- The turning body of a geared drive wheel: it takes torque from three planets and carries the wheel's rim.
- Datum: inner end face; z runs outward along the axle.
- Block, which stands still: the hub's inner end turns in its 98 mm recess, from z 0 to 9.5.
- Shaft seal, 90 mm outside, at z 0 to 8. Ball bearings, 90 mm outside, at z 8.5 to 18.5 and 38.5 to 48.5; their outer rings turn under the load.
- Planets: module 1, 20°, 24 teeth, on a 42 mm circle, z 19.5 to 37.5. They need a 66-tooth ring.
- Rim: 102 mm bore, seated at z 49, with six M5 screws from outside on a 118 mm circle, 4.5° round from the first M3 screw. Its skirt, 127 mm inside, surrounds the hub.
- End plate: 89.93 mm spigot, 6 mm long, against a face at z 55.5; six M3 screws on a 96 mm circle, two 3 mm pins at 30 and 210° between them.
- Peak: 45 N m at the teeth, and 10 N m more from the end plate, which holds the ring of another gear stage. Wheel load 1.3 kN and pull 0.67 kN at z 41.
- 400 a year, greased for life.

Teeth, bearing seats and rim pilot must share one axis, so they are all in one piece. It is turned from quenched and tempered 42CrMo4 hollow bar.

The bores on either side of the teeth are 85 mm and more, the tooth roots 68.5 mm. A broach can therefore pass right through. The teeth stay at the bar's hardness, which spares the thin walls round the bearings the distortion of hardening. Each planet presses with 45/(3 x 0.033) = 450 N over an 18 mm face; the flanks' life is to be tested.

The seats are ground to 89.97 mm, a press fit for outer rings that turn under load. Each bearing stops on a shoulder beside the teeth. The 96 mm outside clears the block's recess by 1 mm all round and leaves 3 mm over the inner one.

A flange, 126 x 9 mm, fits inside the rim's skirt and gives the M5 screws their thread. The 101.96 mm pilot centres the rim. The M3 threads keep only 1.5 mm of wall on either side. That is enough to hold the end plate on, for the two pins take its torque, with 10/(2 x 0.048) = 104 N each.

The model, in FreeCAD:

```python
"""Hub."""

import math
import FreeCAD as App
import Part
from FreeCAD import Vector

EDGE, FINE_EDGE = 0.5, 0.3  # broken edges
LEAD_IN = 0.8
SLIP = 0.04  # a pilot's clearance, off the shaft
PITCH = {3: 0.5, 4: 0.7, 5: 0.8, 6: 1.0, 8: 1.25}
CORE = {3: 2.5, 4: 3.3, 5: 4.2, 6: 5.0, 8: 6.8}
TYRE_W = 50
RIM_BORE = 102
RIM_WEB = 17
RIM_SCREW_CIRCLE = 118
RIM_SCREWS = 6
RIM_SCREW_ANGLE = 4.5
U_WHEEL = 29
U_RIM_FACE = U_WHEEL + TYRE_W
U_RIM_SEAT = U_RIM_FACE - RIM_WEB
BLOCK_T = 45
RECESS_DEPTH = 18.5
MODULE, PRESSURE_ANGLE, BACKLASH = 1, 20, 0.04  # backlash is what each wheel's teeth are thinned by
SUN_TEETH = 18
PLANET_TEETH = 24
RING_TEETH = SUN_TEETH + 2 * PLANET_TEETH
SECOND_FACE = 18
RING_TIP_D, RING_ROOT_D = MODULE * (RING_TEETH - 1.6), MODULE * (RING_TEETH + 2.5)
MAIN_BEARING = (70, 90, 10)  # 6814
LIP_SEAL = (75, 90, 8)
BEARING_SHIM = (MAIN_BEARING[0] + 0.2, LIP_SEAL[0], 0.5)  # picked from 0.4 to 0.9 thick to take out the main bearings' play
U_SPINDLE = BLOCK_T / 2 - RECESS_DEPTH
SPINDLE_FLANGE_T = 8
U_HUB = U_SPINDLE + SPINDLE_FLANGE_T + 1
U_REAR_BEARING = U_HUB + LIP_SEAL[2] + 0.5
U_SECOND = U_REAR_BEARING + MAIN_BEARING[2] + 1
U_FRONT_BEARING = U_SECOND + SECOND_FACE + 1
U_SHIM = U_FRONT_BEARING + MAIN_BEARING[2]
U_LIP = U_SHIM + BEARING_SHIM[2]
U_FIRST = U_LIP + 2
U_HUB_FACE = U_FIRST + 4.5
HUB_BORE = MAIN_BEARING[1] - 0.03  # N7: the outer rings turn under the load
HUB_D, HUB_FLANGE_D, HUB_FLANGE_T, HUB_SHOULDER_D = 96, 126, 9, 85
RING_SCREW_CIRCLE, RING_SCREWS, RING_THREAD_DEPTH = 96, 6, 8
RING_DOWEL, RING_DOWEL_ANGLES = (3, 10), (30, 210)
RING_FLANGE_T = 4.5


class Round(float):
    """The radius of a corner in a half section; a plain number there is a chamfer."""


def from_station(origin, *corners):
    """The corners (diameter, station, edge) of a turned piece, measured from its own back face."""
    return [(d, u - origin, *edge) for d, u, *edge in corners]


HUB = from_station(
    U_HUB,
    (HUB_BORE, U_HUB, LEAD_IN), (HUB_D, U_HUB, EDGE), (HUB_D, U_RIM_SEAT - HUB_FLANGE_T, Round(2)),
    (HUB_FLANGE_D, U_RIM_SEAT - HUB_FLANGE_T, EDGE), (HUB_FLANGE_D, U_RIM_SEAT, EDGE), (RIM_BORE - SLIP, U_RIM_SEAT, Round(0.6)),
    (RIM_BORE - SLIP, U_HUB_FACE, EDGE), (HUB_BORE, U_HUB_FACE, LEAD_IN), (HUB_BORE, U_FRONT_BEARING),
    (HUB_SHOULDER_D, U_FRONT_BEARING), (HUB_SHOULDER_D, U_SECOND + SECOND_FACE, Round(EDGE)),
    (RING_TIP_D, U_SECOND + SECOND_FACE, FINE_EDGE), (RING_TIP_D, U_SECOND, FINE_EDGE), (HUB_SHOULDER_D, U_SECOND, Round(EDGE)),
    (HUB_SHOULDER_D, U_REAR_BEARING + MAIN_BEARING[2]), (HUB_BORE, U_REAR_BEARING + MAIN_BEARING[2]))


def polar(radius, degrees, z=0.0):
    return Vector(radius * math.cos(math.radians(degrees)), radius * math.sin(math.radians(degrees)), z)


def angles(count, start=0.0):
    return [start + 360 * k / count for k in range(count)]


def half_section(corners):
    """The face that a turned piece is revolved from; its corners are square and the last one is sharp."""
    points = [Vector(d / 2, 0, z) for d, z, *_ in corners]
    edges, last = [], points[-1]
    for k, (_, _, *edge) in enumerate(corners):
        point = points[k]
        if not edge:
            edges.append(Part.LineSegment(last, point).toShape())
            last = point
            continue
        size = float(edge[0])
        back = (points[k - 1] - point).normalize() * size
        ahead = (points[(k + 1) % len(points)] - point).normalize() * size
        start, end = point + back, point + ahead
        edges.append(Part.LineSegment(last, start).toShape())
        if isinstance(edge[0], Round):
            middle = point + (back + ahead) * (1 - math.sqrt(0.5))
            edges.append(Part.Arc(start, middle, end).toShape())
        else:
            edges.append(Part.LineSegment(start, end).toShape())
        last = end
    return Part.Face(Part.Wire(edges))


def flank(teeth, thinning, root_d, tip_d, steps=2):
    """Radius and half angle of an involute tooth, from the root or the base circle to the tip."""
    def involute(angle):
        return math.tan(angle) - angle
    pressure = math.radians(PRESSURE_ANGLE)
    base = MODULE * teeth / 2 * math.cos(pressure)
    half = (math.pi / 2 - thinning / MODULE) / teeth + involute(pressure)
    low = max(base, root_d / 2)
    radii = [low + (tip_d / 2 - low) * k / steps for k in range(steps + 1)]
    return [(r, math.degrees(half - involute(math.acos(base / r)))) for r in radii]


def gear_face(teeth, thinning, root_d, tip_d, z=0.0, start=0.0):
    """A spur gear's outline, with a tooth at the start angle."""
    side, root = flank(teeth, thinning, root_d, tip_d), root_d / 2
    foot, step, edges = side[0][1], 360 / teeth, []
    for at in angles(teeth, start):
        rising = [polar(r, at - a, z) for r, a in side]
        falling = [polar(r, at + a, z) for r, a in side[::-1]]
        if side[0][0] > root:
            edges.append(Part.LineSegment(polar(root, at - foot, z), rising[0]).toShape())
        edges += [Part.Arc(*rising).toShape(),
                  Part.Arc(rising[-1], polar(tip_d / 2, at, z), falling[0]).toShape(),
                  Part.Arc(*falling).toShape()]
        if side[0][0] > root:
            edges.append(Part.LineSegment(falling[-1], polar(root, at + foot, z)).toShape())
        edges.append(Part.Arc(polar(root, at + foot, z), polar(root, at + step / 2, z),
                              polar(root, at + step - foot, z)).toShape())
    return Part.Face(Part.Wire(edges))


RING_BROACH = dict(teeth=RING_TEETH, thinning=-BACKLASH, root_d=RING_TIP_D - 0.4, tip_d=RING_ROOT_D, start=180 / RING_TEETH)


def drill_depth(size, thread_depth):
    return thread_depth + 3 * PITCH[size]


def hole(radius, depth, at):
    """The cutter of a hole that goes down from a point."""
    return Part.makeCylinder(radius, depth, at, Vector(0, 0, -1))


def blind_thread(size, depth, at):
    """The cutters of a tapped hole over its tap drill."""
    return [hole(size / 2, depth, at), hole(CORE[size] / 2, drill_depth(size, depth), at)]


hub = half_section(HUB).revolve(Vector(0, 0, 0), Vector(0, 0, 1), 360)
# the seam of the bore lies in a gap between the ring's teeth
hub = hub.rotated(Vector(0, 0, 0), Vector(0, 0, 1), 180 / RING_TEETH)
hub = hub.cut(gear_face(**RING_BROACH, z=U_SECOND - U_HUB).extrude(Vector(0, 0, SECOND_FACE)))

holes = [hole(5 / 2, HUB_FLANGE_T + 2, polar(RIM_SCREW_CIRCLE / 2, a, U_RIM_SEAT - U_HUB + 1))
         for a in angles(RIM_SCREWS, RIM_SCREW_ANGLE)]
for a in angles(RING_SCREWS):
    holes += blind_thread(3, RING_THREAD_DEPTH, polar(RING_SCREW_CIRCLE / 2, a, U_HUB_FACE - U_HUB))
for a in RING_DOWEL_ANGLES:
    holes.append(hole(RING_DOWEL[0] / 2, RING_DOWEL[1] - RING_FLANGE_T + 1,
                      polar(RING_SCREW_CIRCLE / 2, a, U_HUB_FACE - U_HUB)))
hub = hub.cut(holes)

result = hub
Part.show(result)
```
